The top of an electric actuator's body needs a lid over the moving carriage. Heights are from the machine plate.

- It spans the 300 mm between a front and a rear block, and continues the front block's outline: 58 mm wide, top at 72, edges of 6 mm radius.
- The front block has two 3 mm pins at ±23.5 mm, height 67.3, standing out 3 mm.
- The rear block has a boss with side faces at ±25.2 mm and its top at 64. An M2.5 thread lies in each side face at height 60.5, 5 mm ahead of the block.
- The carriage below is 45 mm wide and reaches height 63.
- Along each side, heights 58 to 63 stay open for a grease gun, except in the last 15 mm at the rear.
- Below these openings, side panels stand from ±27 mm outward, up to height 58.
- It must come off with one small key. It carries only handling loads.
- Quantity: 2,000 a year.

A long lid of constant section is a natural extrusion, in 6063-T6, sawn, milled to 299.4 mm and anodised. That leaves 0.3 mm at each block.

The front needs no screws: it hooks over the two pins. The section has a 2.5 mm way at each pin's place, open below by a 1.3 mm slit, and the front 4 mm is drilled out to 3.3 mm.

At the rear, two legs 1.5 mm thick spring over the boss and take one M2.5 screw each from the side. The legs are extruded along the full length, then milled away except for the last 12 mm, so the side slots stay open.

The roof is 2 mm thick. The thicker parts round the pin ways start at height 64.3 and clear the carriage by 1.3 mm.

The model, in CadQuery:

```python
"""Top cover. Its front end hooks on two pins. Its legs spring over the rear block's boss and are screwed to it through the side slots."""

import cadquery as cq

CLEAR = {2.5: 2.9, 3: 3.4, 4: 4.5, 5: 5.5, 6: 6.6}
BREAK = 0.3
BASE_L = 300
TOP_W = 58
TOP_Z = 72
TOP_R = 6
TOP_WALL = 2
SLOT_TOP = 63
TOP_GAP, TOP_SCREW = 0.3, (295, 60.5)
TOP_L = BASE_L - 2 * TOP_GAP
PORT, PORT_R, PORT_D, PORT_SLIT = (23.5, 67.3), 3, 2.5, 1.3
PIN_SLIP = 3.3
PIN_HOLE = 4
LEG_X, LEG_T, LEG_L, LEG_Z = 25.2, 1.5, 12, 57


def mirrored(half):
    """The whole outline, from its right half."""
    return [*half, *[(-x, z) for x, z in reversed(half)]]


x, z = PORT
body = (
    cq.Workplane("XZ")
    .center(0, (SLOT_TOP + TOP_Z) / 2)
    .rect(TOP_W, TOP_Z - SLOT_TOP)
    .extrude(-TOP_L)
    .edges("|Y and >Z")
    .fillet(TOP_R)
)
legs = (
    cq.Workplane("XZ", origin=(0, TOP_L, 0))
    .center(0, (LEG_Z + SLOT_TOP) / 2)
    .rect(2 * (LEG_X + LEG_T), SLOT_TOP - LEG_Z)
    .extrude(LEG_L)
)
channel = (
    cq.Workplane("XZ")
    .polyline(mirrored([(LEG_X, LEG_Z), (LEG_X, z - PORT_R), (x - PORT_R, z - PORT_R), (x - PORT_R, TOP_Z - TOP_WALL)]))
    .close()
    .extrude(-TOP_L)
    .edges("|Y")
    .filter(lambda e: abs(abs(e.Center().x) - x + PORT_R) < 0.01)
    .fillet(1.5)
)
ports = cq.Workplane("XZ").pushPoints(mirrored([PORT])).circle(PORT_D / 2).extrude(-TOP_L)
slits = (
    cq.Workplane("XZ")
    .pushPoints(mirrored([(x, z - PORT_R / 2)]))
    .rect(PORT_SLIT, PORT_R)
    .extrude(-TOP_L)
)
cover = body.union(legs).cut(channel).cut(ports).cut(slits)

# pin holes in the front end, with a lead-in chamfer
cover = (
    cover.copyWorkplane(cq.Workplane("XZ"))
    .pushPoints(mirrored([PORT]))
    .cskHole(PIN_SLIP, PIN_SLIP + 2 * BREAK, 90, PIN_HOLE)
)

# screw holes through both legs
y, z_screw = TOP_SCREW
screws = (
    cq.Workplane("YZ")
    .center(y - TOP_GAP, z_screw)
    .circle(CLEAR[2.5] / 2)
    .extrude(LEG_X + LEG_T, both=True)
)

result = cover.cut(screws)
```
